Between a robot's elbow drive and its forearm sits a right-angled connecting piece, through which the forearm's wires pass. Datum: the crossing of the two axes, sizes in mm.

- Both neighbours' end faces lie 94.15 from the crossing, square to their axes. A friction shim 0.15 thick lies between each and this part's port, whose face is at 94. Each is 120 across, with an 88 spigot that reaches 5 into the port and four 5 mm pins that reach 3, on a 100 circle, the first in the plane of both axes. An O-ring 1.5 thick sits at the root of each spigot.
- At each, a steel clamp with a 114 bore hooks 4.1 behind the port's face. A band 16 wide, 150 outside, covers it, centred on the face.
- The wires form a bundle 4 thick that moves as the elbow turns, and a fitter must reach it. A snap-on lid will be drawn to suit: 2.2 thick on 2 of squeezed foam, 0.8 proud.
- Load: up to 455 N m, as twist at the drive and bending at the forearm.
- IP65, and 2,000 a year.

It's a hollow corner with two equal ports. The outside follows the 150 mm bands, with a nearly spherical outer corner and a small inner one. With 6.5 mm walls the inside is 137 wide, which leaves the wires free to move. The ports are only 88, so the hollow needs a sand core; the rest forms in a metal die, in A356. Ports and pin holes are milled in one setting, which keeps them square, and the skin is powder coated.

Each port ends in a wall 7 mm thick and a flat lip for the clamp. Its mouth has a 1.95 mm chamfer, where the O-ring is squeezed against the spigot. The neck behind the lip is 113 outside and 88 inside. Its modulus is 89,600 mm³, so 455 N m in bending gives 5.1 MPa.

The lid opening is on the outer corner, facing both ports at a slant, so a hand can guide the wires round. Its rebate is 3.4 deep, for lid and foam less the proud 0.8, and four cast pegs hold the lid.

The part in build123d (millimetres):

```python
"""Elbow bend."""

from math import cos, dist, radians, sin, sqrt, tan
from types import SimpleNamespace
from build123d import *

SIZES = dict(
    name=("Large", "Medium", "Small"),
    r=(89, 75, 49.5),  # outer radius of the housing
    out=(141.3, 124.3, 89.3),  # crossing of the axes to the output clamp
    side=(118.7, 94, 70),  # crossing of the axes to the side clamp
    heel=(85, 71, 47),  # outer corner of the elbow
    throat=(13, 9, 7),  # inner corner of the elbow
    band=(17, 16, 14),  # width of the black band
    band_t=(2, 2, 1.6),
    wall=(6.5, 6.5, 5.8),
    port_wall=(9, 7, 5),  # end wall of a port
    shelf_d=(144, 119, 77),  # bore of the shelf that the drive is screwed to
    shelf_t=(22, 19, 12),
    cap_t=(2.4, 2.2, 1.6),
    cap_proud=(0.8, 0.8, 0.7),
    cap_bevel=((1.2, 6), (1.2, 5), (1.1, 4)),  # fall and width of the rim that slopes to the housing's skin
    ledge=(6, 5.5, 4),  # seat of the cap's gasket
    tab=(12, 12, 10),  # width of a snap tab
    nose_w=(6, 5, 4),  # width of the peg that it snaps over
    tab_t=(1.6, 1.6, 1.3),  # a tab is strained by about 2 per cent at most
    catch=(1.5, 1.4, 1.1),  # core and moulding together stray by 0.45, 0.45 and 0.35
    peg_h=(4, 4, 3.2),
    lip_d=(145, 120, 78),  # lips of the clamp joint
    lip_t=(2.4, 2.3, 1.8),  # rim of the conical lip
    port_lip=(4.4, 4.1, 3.5),  # a port's lip is flat, and its mate's has the whole wedge
    neck_d=(137, 113, 72),
    pilot_d=(108, 88, 52),
    pin=(6, 5, 4),  # pins that clock a clamp joint; its friction carries the torque
    shim=(0.15, 0.15, 0),  # friction shim between the faces, for which the conical lip's face stands back
    clamp_screw=((6, 20), (5, 16), (4, 12)),  # at 8.5, 5 and 3 N m they close the faces with 61, 43 and 31 kN
    clamp_root=(1, 1, 0.5),  # radius in the corners of the clamp's groove, whose floor clears the lips by as much
    clamp_x=(80, 66.8, 43.4),  # clamp screw from the axis
    clamp_seat=(7, 6, 5.5),  # its head from the split
    clamp_pocket=(12, 10, 8),
    flange_t=(17, 15.5, 13.5),  # output flange
    flange_floor=(2, 0.5, -1),  # floor of its relief
    out_screw=((6, 20), (5, 20), (3, 16)),
    out_seal=((160, 7), (135, 6), (86, 4)),  # outer diameter and width
    seal_lead=(2, 1.8, 1.3),  # rise of the cone that leads its lip onto the track
    gear=(40, 32, 20),  # frame size of the hat-type strain wave gear
    gear_d=(170, 142, 90),
    gear_l=(51, 42, 29),
    gear_pcd=(158, 132, 84),
    gear_screw=((6, 55), (5, 45), (3, 30)),
    keep_screw=((4, 40), (4, 35), (3, 25)),  # holds gear and motor together out of the housing
    race_w=(30, 24.5, 17.5),  # outer ring of the crossed roller bearing
    roller=(8, 7, 4.5),
    rollers=(44, 40, 40),
    brim_t=(4.5, 3.5, 3),  # flexspline's brim
    brim_d=(140, 116, 74),  # pilot inside the brim
    ring_d=(135, 110, 70),  # toothed output ring
    ring_pcd=(122, 100, 62),
    teeth_w=(17, 14, 10),
    bearing=((50, 65), (40, 52), (25, 37)),  # motor shaft bearings
    shaft_bore=(40, 30, 19),
    retainer=((48.9, 3, 0.8), (39, 2.4, 0.65), (24.3, 1.7, 0.55)),  # spiral ring: groove, width and thickness
    shaft_seal=((60, 80, 8), (45, 60, 7), (30, 40, 4)),
    key=((4, 10), (4, 10), (2, 6)),  # DIN 6885 A
    stator_d=(115, 94, 60),
    stack=(40, 30, 18),  # stacked and wound to order
    gap_d=(87, 70, 43),  # stator's bore
    rotor_bore=(72, 57, 33),
    winding=(5.5, 5.5, 3.5),  # height of the end windings
    rim=(2.8, 2.4, 1.8),  # bare rim of the stack
    slots=(24, 24, 18),
    poles=(28, 28, 20),
    case_d=(134, 113, 74),
    case_flange=(8, 8, 5),
    notch=(12, 10, 8),  # way for the motor and brake leads
    plate_t=(7, 6, 5),
    brake_d=(112, 92, 58),
    brake_l=(23, 14, 11),
    brake_pcd=(102, 83, 52.5),
    brake_screw=((4, 30), (3, 20), (2.5, 16)),
    post=((4, 30), (4, 25), (3, 18)),  # board standoffs
    post_pcd=(125, 104, 67),
    board_d=(136, 115, 75),
    peg_d=(3, 3, 1.7),  # holes for the sockets' pegs
    pegs=([(59.3, 8.4), (59.3, -8.4)], [(50.8, 3.85), (50.8, -3.85)], [(-7.8, 30), (-7.8, 25)]),
    terminals=([(-16, 41), (-18, 55), (-2, 34)], [], []),  # for the ring lugs of U, V and W; the smaller motors have plugs
    sink=((27, 9, 50), (18, 8, 44), (12, 6.4, 27)),  # heat bridge: its tip from the axis, leg and width
    guide=((37, 32), (27, 22), (16.5, 13)),  # cable guide tube
    guide_bearing=((35, 44, 5), (25, 32, 4), (15, 21, 4)),  # 6707, 6705 and 6702 carry its far end
    guide_press=(0.07, 0.06, 0.04),  # its interference in the output flange, IT7
    encoder_d=(56, 46, 31),  # output encoder ring
    nut_d=(74, 64, 47),  # collar of the motor encoder ring
    nut_slot=((6, 2.5), (6, 2.5), (5, 1.5)),  # width and depth of its slots
    grommet=((25, 4.5), (18, 3.5), (14, 3.5)),  # hole and bore
)
FLANK = 25  # conical lips, degrees
PORT_CHAMFER = 2.1
PIN_OUT, PIN_PLAY, PIN_DEPTH = 3, 0.1, 5  # a pin meets its hole 2 after the spigot has entered
SEAL_CONE = 25  # degrees
CORE_FILLET = 2
SEAL_RIM = 2.5
BEARING_W = 7
SHAFT_NOSE = 2  # beyond the front bearing, for the retaining ring
WINDING_ROOM = 3
READER = (6, 8, 3)  # encoder read head
READER_GAP = 0.8
PINS = 4
CAP_SLANT = 40
EGG = [(1.13, 0), (1.0, 0.38), (0.6, 0.66), (0.15, 0.73), (-0.35, 0.63), (-0.68, 0.45), (-0.93, 0.2), (-1.02, 0)]
CAP_TABS = [(0.52, 0.615, 0.43), (-0.04, 0.665, 0.595)]  # along, across and height of a catch, in housing radii
GASKET_T = 2
CAP_PLAY = 0.7
PEG_RAMP = 30  # holds three times the gasket's push, and lets go when the lid is prised at its seam
COVER_SLANT = 18
COVERS = {"Large": SimpleNamespace(height=63, rise=6), "Small": SimpleNamespace(height=35, rise=3.5)}


def stacked(s):
    """Adds the heights of a joint's parts above its output clamp."""
    s.mouth = s.band / 2 + SEAL_RIM
    s.gear_top = s.flange_t + s.gear_l
    s.race_z = s.gear_top - s.brim_t - s.race_w
    s.cam_top = s.flange_t + s.teeth_w + 1
    s.shelf = s.gear_top + s.case_flange
    s.stack_z = s.shelf + 1 + s.winding
    s.winding_top = s.stack_z + s.stack + s.winding
    s.case_top = s.winding_top + WINDING_ROOM
    s.plate_top = s.case_top + s.plate_t
    s.brake_z = s.plate_top - 1
    s.bearing_top = s.brake_z
    s.hub_top = s.bearing_top + s.key[1] + 1.5
    s.counter_top = s.brake_z + 0.12 * s.brake_l
    s.disc_t = 0.2 * s.brake_l
    s.magnet_z = s.brake_z + s.brake_l / 2
    s.relief_z = s.flange_t - BEARING_W - SHAFT_NOSE - 0.8
    s.guide_z = s.flange_floor - 1.5
    s.board_z = s.plate_top + s.post[1]
    s.track_z = s.board_z - READER[2] - READER_GAP
    s.shaft_top = s.track_z - 2.4
    s.tracks = (s.encoder_d / 2 - 3, s.encoder_d / 2 + 4)
    s.cam_bore, s.hub_bore = s.bearing[0] + 2, s.bearing[0]
    s.key_seats = [(s.cam_bore, (s.flange_t + s.cam_top) / 2), (s.hub_bore, (s.bearing_top + s.hub_top) / 2)]
    s.key_depth = 0.6 * s.key[0]
    s.pitch_d = s.gear * 2.54
    s.lip_root = s.lip_t + (s.lip_d - s.neck_d) / 2 * tan(radians(FLANK))
    s.port_chamfer = PORT_CHAMFER - s.shim
    s.rebate = s.cap_t + GASKET_T - s.cap_proud
    s.gear_thread = s.race_z + s.gear_screw[1] - s.shelf + 2
    s.head_sink = s.out_screw[0] + 0.5
    s.tube_bore = s.pilot_d - 10
    s.pin_seat = 2 * s.pin - PIN_OUT + 0.5
    s.track_start = s.band / 2 + s.seal_lead / tan(radians(SEAL_CONE))
    return s


LARGE, MEDIUM, SMALL = (stacked(SimpleNamespace(**{key: row[k] for key, row in SIZES.items()})) for k in range(3))
for size in (LARGE, MEDIUM, SMALL):
    size.cover = COVERS.get(size.name)
CAP_PLANE = Plane.XY.rotated((0, -CAP_SLANT, 0))


def polar(r, angle, z=0):
    return (r * cos(radians(angle)), r * sin(radians(angle)), z)


def corners(profile):
    """A closed profile of (r, z); a third number chamfers that corner, and a bare number is the radius of an arc."""
    out = []
    for k, p in enumerate(profile):
        if isinstance(p, tuple) and len(p) == 3:
            for q in (profile[k - 1], profile[(k + 1) % len(profile)]):
                share = p[2] / dist(p[:2], q[:2])
                out.append((p[0] + (q[0] - p[0]) * share, p[1] + (q[1] - p[1]) * share))
        else:
            out.append(p)
    return out


def section(profile):
    """The sketch of such a profile, to be revolved about z."""
    points = corners(profile)
    with BuildSketch(Plane.XZ) as sketch:
        with BuildLine():
            last, radius = points[0], None
            for p in points[1:] + points[:1]:
                if not isinstance(p, tuple):
                    radius = p
                    continue
                RadiusArc(last, p, radius) if radius else Line(last, p)
                last, radius = p, None
        make_face()
    return sketch.sketch


def pin_places(s):
    return [Pos(polar(s.ring_pcd / 2, k * 360 / PINS)) for k in range(PINS)]


def flat_lip(s, at=0):
    """A port's half of a clamp joint, from its face at z = at down to the edge of the band."""
    lip, neck = s.lip_d / 2, s.neck_d / 2
    return [(lip, at, 0.4), (lip, at - s.port_lip), (neck, at - s.port_lip), (neck, at - s.band / 2)]


def pin_sockets(s):
    """The holes below a port's face that the pins slip into."""
    r = (s.pin + PIN_PLAY) / 2
    with BuildPart() as socket:
        revolve(section([(0, 0), (r + 0.3, 0), (r, -0.3), (r, -PIN_DEPTH), (0, -PIN_DEPTH)]), Axis.Z)
    return [place * socket.part for place in pin_places(s)]


def blend(r, heel, throat, start, end, side=-1):
    """A patch of the blend between two crossing cylinders; its radius runs from throat inside to heel outside."""
    half, rows, weights = (end - start) / 2, [], []
    for angle, weight in ((start, 1), (start + half, cos(radians(half))), (end, 1)):
        p, y, _ = polar(r / weight, angle)
        c = (heel + throat) / 2 - (heel - throat) / 2 * p / r
        rows.append([(p, y, side * (p + c)), (p, y, side * p), (p + c, y, side * p)])
        weights.append([weight, weight * sqrt(0.5), weight])
    return Face.make_bezier_surface(rows, weights)


def legs(r, heel, throat, length, reach, side=-1):
    """The barrel along z and the side port along x, each cut off where the blend begins."""
    mid, lean = (heel + throat) / 2, 1 - (heel - throat) / 2 / r
    barrel = Solid.make_cylinder(r, length + 2 * r, Plane((0, 0, side * length), x_dir=(1, 0, 0), z_dir=(0, 0, -side)))
    port = Solid.make_cylinder(r, reach + 2 * r, Plane((reach, 0, 0), x_dir=(0, 0, side), z_dir=(-1, 0, 0)))
    return barrel.split(Plane((0, 0, side * mid), z_dir=(-lean, 0, side))), port.split(Plane((mid, 0, 0), z_dir=(1, 0, -lean * side)))


def elbow_skin(s, length=None, reach=None, under=0):
    """The solid elbow, or the one that lies a given depth under its skin."""
    shape = (s.r - under, s.heel - under, s.throat + under)
    barrel, port = legs(*shape, length or 2 * s.r, reach or 2 * s.r)
    faces = [*barrel.faces().filter_by(GeomType.CYLINDER), *port.faces().filter_by(GeomType.CYLINDER)]
    faces += [*barrel.faces().filter_by(Axis.Z), *port.faces().filter_by(Axis.X)]
    return Solid(Shell(faces + [blend(*shape, angle, angle + 120) for angle in (0, 120, 240)]))


def egg_outline(s, inset, z):
    points = [Vector(s.r * a, s.r * b) for a, b in EGG + [(a, -b) for a, b in EGG[-2:0:-1]]]
    outline = Edge.make_spline(points, periodic=True)
    return Wire([Edge.make_spline([p + Vector(0, 0, inset).cross(outline.tangent_at(p)) + Vector(0, 0, z) for p in points], periodic=True)])


def egg(s, inset=0, low=0.2, high=1.4):
    """A prism on the cap's outline, square to the cap's plane; low and high are in housing radii."""
    return Solid.extrude(CAP_PLANE * Face(egg_outline(s, inset, low * s.r)), CAP_PLANE.z_dir * (high - low) * s.r)


def cover_plane(s):
    return Plane((0, 0, s.cover.height), x_dir=(cos(radians(COVER_SLANT)), 0, sin(radians(COVER_SLANT))), z_dir=(-sin(radians(COVER_SLANT)), 0, cos(radians(COVER_SLANT))))


def side_port(s):
    return Plane((s.side, 0, 0), x_dir=(0, 0, 1), z_dir=(1, 0, 0)).location


def lower_port(s):
    return Plane((0, 0, -s.side), x_dir=(1, 0, 0), z_dir=(0, 0, -1)).location


def cap_catches(s):
    """Where the four tabs catch, on the cap's plane: y points outward from a tab's face, z = 0 is the peg's underside."""
    return [Pos(a * s.r, way * (b * s.r - s.ledge), h * s.r - s.peg_h) * Rot(0, 0, 90 - 90 * way) for a, b, h in CAP_TABS for way in (1, -1)]


def cover_catches(s):
    x, y, _ = polar(s.r - s.wall, 55)
    return [Pos(a * x - 2, way * (y - s.tab / 2 - 3), -s.peg_h - 6) * Rot(0, 0, 90 - 90 * way) for a in (1, -1) for way in (1, -1)]


def peg(s, length):
    """The cast nose that a tab snaps over."""
    ramp = s.catch * tan(radians(PEG_RAMP))
    with BuildPart() as nose:
        with BuildSketch(Plane.YZ):
            Polygon((0, 0), (length, 0), (length, s.peg_h), (0, s.peg_h), (-s.catch, ramp + 0.6), (-s.catch, ramp), align=None)
        extrude(amount=s.nose_w / 2, both=True)
    return nose.part


def housing_room(s, skin, bend=False):
    """The cored hollow, from the shelf or the second port to the side port's end wall."""
    with BuildPart() as room:
        add(skin(s, under=s.wall))
        end = s.side - s.band / 2 - s.port_wall
        split(bisect_by=Plane.YZ.offset(end), keep=Keep.BOTTOM)
        split(bisect_by=Plane.XY.offset(-end if bend else s.shelf - s.out - s.r))
        fillet([edge for face in room.faces().filter_by(GeomType.PLANE) if abs(face.normal_at().Y) < 0.5 for edge in face.edges()], CORE_FILLET)
        if not bend:
            top = s.shelf + s.shelf_t - s.out
            revolve(section([(0, -3 * s.r), (2 * s.r, -3 * s.r), (2 * s.r, -0.8 * s.r), (s.r - 2, -0.8 * s.r, 2), (s.r - 2, top, 2), (0, top)]), Axis.Z, mode=Mode.SUBTRACT)
    return room.part


def pegs(s, skin):
    plane, places, length = (CAP_PLANE, cap_catches(s), 0.17 * s.r) if skin is elbow_skin else (cover_plane(s), cover_catches(s), 0.4 * s.r)
    with BuildPart() as noses:
        with Locations(*[plane.location * place for place in places]):
            add(peg(s, length + 4))
        add(skin(s, under=s.wall - 1.2), mode=Mode.INTERSECT)
    return noses.part


def cap_seat(s):
    """The rebate for cap and gasket, and the opening inside its ledge."""
    with BuildPart() as seat:
        add(egg(s, -CAP_PLAY))
        add(elbow_skin(s, under=s.rebate), mode=Mode.SUBTRACT)
        add(egg(s, s.ledge, low=0.22, high=1.3))
    return seat.part


def port_stub(s):
    with BuildPart() as stub:
        revolve(section([(0, 0), *flat_lip(s), (0, -s.band / 2)]), Axis.Z)
    return stub.part


def port_bores(s):
    """A port's pilot bore, H7, and its pin holes."""
    r, deep = s.pilot_d / 2, -s.band / 2 - s.port_wall - 1
    with BuildPart() as bores:
        revolve(section([(0, 0), (r + s.port_chamfer, 0), (r, -s.port_chamfer), (r, deep), (0, deep)]), Axis.Z)
        add(pin_sockets(s))
    return bores.part


s = MEDIUM

with BuildPart() as bend:
    add(elbow_skin(s, s.side - s.band / 2, s.side - s.band / 2))
    with Locations(side_port(s), lower_port(s)):
        add(port_stub(s))
    add(housing_room(s, elbow_skin, bend=True), mode=Mode.SUBTRACT)
    add(cap_seat(s), mode=Mode.SUBTRACT)
    add(pegs(s, elbow_skin))
    with Locations(side_port(s), lower_port(s)):
        add(port_bores(s), mode=Mode.SUBTRACT)

result = bend.part
```
